The carriage of a linear module lifts a thin steel sealing strip as it passes. Each end of the carriage needs a cover over that hump, which also holds a felt wiper. Distances run outward from the carriage's end, heights from the module's underside.

- Carriage end: 100 mm wide, lower edge at 103, top at 137; M3 threads at 43 either side, height 116.
- Beam below: 78 wide at height 110, with shoulders at 101.
- Strip, 60 wide and 0.2 thick: its underside at 115.3 by the carriage, falling to 110 at 52 mm.
- Felt: 12 long, 58 wide, 16 high uncompressed; starts at 52 mm, and should be squeezed by about a tenth.
- At full overtravel, a clamp 76 wide and 118.2 high comes within 120.5 mm of the carriage.
- Loads: handling knocks only.
- Quantity: 800 a year.

A thin, closed hood with no real load suits moulded ABS, and 800 a year carries a simple two-part mould. The cover is 68 mm long, 100 wide and 24 high, with 2.5 mm walls, 0.5 degrees of draft and a chamfered nose.

The roof's inside lies at 124.5 mm. That leaves the 16 mm felt 14.3 mm over the strip, a squeeze of about a tenth. No wall stops the felt from sliding inward, so it is glued to the roof.

Both end walls need openings. The rear one lets the lifted strip through; the front one rises to 119.5 mm, well clear of the beam and its strip. At full overtravel the nose still stops 52.5 mm short of the clamp. Their sides lean 4 degrees, so that the mould's halves shut on them and no side slide is needed.

Two 3.4 mm holes in the rear wall take the screws. They run across the mould's draw, so they are drilled afterwards.

CAD program (FreeCAD, mm):

```python
"""End cover."""

import math

import FreeCAD as App
import Part
from FreeCAD import Vector

CLEARANCE = {3: 3.4, 4: 4.5, 5: 5.5, 6: 6.6, 8: 9, 10: 11}


def pair(a, b):
    return [(-a, b), (a, b)]


X_TOP = 110
STRIP_LIFT = 5.3
X_CARRIAGE = dict(width=100, skirt=103, wing=111, channel=(62, 115, 121))
END_COVER = dict(length=68, top=127, wall=2.5, nose=4, radius=2, lip=119.5, screws=pair(43, 116))
DRAFT, SHUT_OFF = 0.5, 4  # the mould's draft, and the lean of the faces on which its halves shut


def flipped(points):
    return [(-a, b) for a, b in reversed(points)]


def symmetric(half):
    return half + flipped(half)


def along_x(points, radius, start, end):
    corners = [Vector(start, y, z) for y, z in points]
    face = Part.Face(Part.makePolygon(corners + corners[:1]))
    prism = face.extrude(Vector(end - start, 0, 0))
    return prism.makeFillet(radius, [e for e in prism.Edges if e.BoundBox.XLength > 1])


RAMP_TOP = X_TOP + STRIP_LIFT


def cover_body(inset):
    """The end cover's outside, or with an inset the room in it."""
    c, foot = END_COVER, X_CARRIAGE["skirt"]
    top, side, end = c["top"] - inset, X_CARRIAGE["width"] / 2 - inset, c["length"] - inset
    draft = (top - foot) * math.tan(math.radians(DRAFT))
    # The wedge narrows along y, so it is drawn lying down and then set upright
    body = Part.makeWedge(inset, foot, -side, -side + draft, inset + draft,
                          end, top, side, side - draft, end - draft)
    body.rotate(Vector(0, 0, 0), Vector(1, 0, 0), 90)
    nose = [e for e in body.Edges if e.CenterOfMass.z > top - 1 and e.CenterOfMass.x > end - 1]
    body = body.makeChamfer(c["nose"] - inset / 2, nose)
    return body.makeFillet(c["radius"] - inset / 3, [e for e in body.Edges if e.CenterOfMass.z > foot + 1])


def cover_openings():
    """What the core leaves open under the end cover's front and rear walls; the mould parts along their edges, so their sides lean."""
    c, foot, lean = END_COVER, X_CARRIAGE["skirt"] - 2, math.tan(math.radians(SHUT_OFF))
    inside, channel = X_CARRIAGE["width"] / 2 - c["wall"] - 0.2, X_CARRIAGE["channel"][0] / 2
    wing, roof = X_CARRIAGE["wing"], RAMP_TOP + 2

    def side(top):
        return [(inside, foot), (inside - lean * (top - foot), top)]

    rear = [*side(wing), (channel + lean * (roof - wing), wing), (channel, roof)]
    return [along_x(symmetric(rear), 1, 0, 2 * c["wall"]),
            along_x(symmetric(side(c["lip"])), 1, c["length"] - 2 * c["wall"], c["length"])]


cover = cover_body(0).cut(cover_body(END_COVER["wall"]))
for opening in cover_openings():
    cover = cover.cut(opening)
for y, z in END_COVER["screws"]:
    cover = cover.cut(Part.makeCylinder(CLEARANCE[3] / 2, END_COVER["wall"] + 1, Vector(0, y, z), Vector(1, 0, 0)))

result = cover.removeSplitter()
Part.show(result)
```
